Behind a robot's laser scanner, an open slot runs across the tower. This part shuts it off from the cables behind and helps to hold up the shelf above. Datum: x from the tower's front, y from the middle, z from the floor, in mm.
- The floor plate's top is at z 127 and the shelf's underside at z 175.
- The scanner's hood is 104 across, centred on x 64, y 0. Keep 5 clear of it.
- The scanner must see at least 240° round the front.
- A cable hole in the floor plate covers x 129 to 145, y ±28. Leave it free, behind the part. Its rubber edging lies on the plate, 1 high, and reaches 2.5 beyond the hole all round.
- The outer covers' inner faces are at y ±198, and their slot ends at x 212.
- M4 threads in the floor plate: (166, ±90) and (206, ±159).
- Nuts 8.7 across hang under the shelf; the nearest are at (165, ±126). With their screws they reach 4 down.
- Battery and scanner load the shelf with 82 N, plus jolts.
- Light and dust come in through the slot.
- 100 are needed each year.

This is a wall 48 mm high that also works as a prop, so its shape on plan matters more than its thickness. I bend it from one strip of 2 mm mild steel, laser-cut and powder-coated black.

The middle stands across the tower at x 124. That is 8 mm behind the hood and 3 mm in front of the cable hole's edge, which leaves 0.5 mm to the hole's rubber edging. From y ±45 two wings sweep back at 30° and end near x 210, y ±194, close to the end of the slot. Their top edges pass 0.6 mm behind the nearest nuts under the shelf. The scanner's view is then limited by the wing tips to about 250°. A straight wall at x 124 would cut it to about 215°.

The angled wings also keep the strip from falling over or buckling under the shelf. A foot is bent backward along the bottom of each wing, away from the scanner, with two 4.5 mm holes over the floor's threads.

The steel alone doesn't shut the slot fully: 4 mm stays open between each wing tip and the cover, and under each bend, where the foot starts late, there is a gap 4 mm high and 16 mm long. I close all four with self-adhesive sponge strip, 16 x 10 mm, stuck on the back before the part goes in. At each tip a piece 48 mm long stands upright with half its width past the edge, so that the cover presses it in by about 2 mm. Its lower corner is cut out over the foot, and the rest reaches the floor plate. At each bend a piece 20 mm long lies along the floor plate, pushed against the end of the foot.

The part in CadQuery (millimetres):

```python
"""Baffle."""

import math
import cadquery as cq


def sin(degrees):
    return math.sin(math.radians(degrees))


def cos(degrees):
    return math.cos(math.radians(degrees))


def tan(degrees):
    return math.tan(math.radians(degrees))


def setback(angle, t):
    """From a bend's outer corner to where the sheet is flat; every inside radius is one thickness."""
    return 2 * t * tan(angle / 2)


SIDES = (1, -1)
THIN = 2
CLEAR = {2.5: 2.9, 3: 3.4, 4: 4.5, 5: 5.5, 6: 6.6, 8: 9}
SLOT_Z0 = 127
SLOT_Z1 = 175
LIP = 20  # the foot's flat is one thickness less
BAFFLE_X, BAFFLE_HALF, BAFFLE_ANGLE, BAFFLE_WING, BAFFLE_SCREWS = 124, 45, 30, 171, (60, 140)


def on_wing(u, depth):
    """The plan position u along the wing from the bend's outer corner and depth in from its outer face."""
    return (
        BAFFLE_X + u * sin(BAFFLE_ANGLE) + depth * cos(BAFFLE_ANGLE),
        BAFFLE_HALF + u * cos(BAFFLE_ANGLE) - depth * sin(BAFFLE_ANGLE),
    )


BAFFLE_FEET = [(x, s * y) for s in SIDES for x, y in (on_wing(u, 14) for u in BAFFLE_SCREWS)]


def make_baffle():
    """Closes the slot behind the scanner and props the shelf. Sponge strip, not drawn, seals the wing tips and the gaps under the bends."""
    back = setback(BAFFLE_ANGLE, THIN)
    half, z0 = BAFFLE_HALF - back, SLOT_Z0 + 2 * THIN
    tip = back + BAFFLE_WING

    # half of the middle, the bend and the wing, in plan
    sheet = (
        cq.Workplane("XY", origin=(0, 0, z0))
        .moveTo(BAFFLE_X, 0)
        .lineTo(BAFFLE_X, half)
        .tangentArcPoint(on_wing(back, 0), relative=False)
        .lineTo(*on_wing(tip, 0))
        .lineTo(*on_wing(tip, THIN))
        .lineTo(*on_wing(back, THIN))
        .tangentArcPoint((BAFFLE_X + THIN, half), relative=False)
        .lineTo(BAFFLE_X + THIN, 0)
        .close()
        .extrude(SLOT_Z1 - z0)
    )

    # the foot with its bend, in section, from the wing's tip inwards
    section = cq.Plane(
        origin=(*on_wing(tip, 0), SLOT_Z0),
        xDir=(cos(BAFFLE_ANGLE), -sin(BAFFLE_ANGLE), 0),
        normal=(-sin(BAFFLE_ANGLE), -cos(BAFFLE_ANGLE), 0),
    )
    r = 2 * THIN
    inner, outer = r - THIN * cos(45), r - r * cos(45)
    reach = r + LIP - THIN
    foot = (
        cq.Workplane(section)
        .moveTo(r, 0)
        .lineTo(reach, 0)
        .lineTo(reach, THIN)
        .lineTo(r, THIN)
        .threePointArc((inner, inner), (THIN, r))
        .lineTo(0, r)
        .threePointArc((outer, outer), (r, 0))
        .close()
        .extrude(BAFFLE_WING - 12)
        .edges("|Z")
        .fillet(3)
    )

    # the middle reaches down between the bends
    tongue = cq.Workplane("XY", origin=(BAFFLE_X, 0, SLOT_Z0)).box(
        THIN, 2 * (half - THIN), z0 - SLOT_Z0, centered=(False, True, False)
    )
    screws = (
        cq.Workplane("XY", origin=(0, 0, SLOT_Z0 + THIN))
        .pushPoints(BAFFLE_FEET)
        .circle(CLEAR[4] / 2)
        .extrude(-12)
    )
    return sheet.union(foot).mirror("XZ", union=True).union(tongue).cut(screws)


result = make_baffle()
```
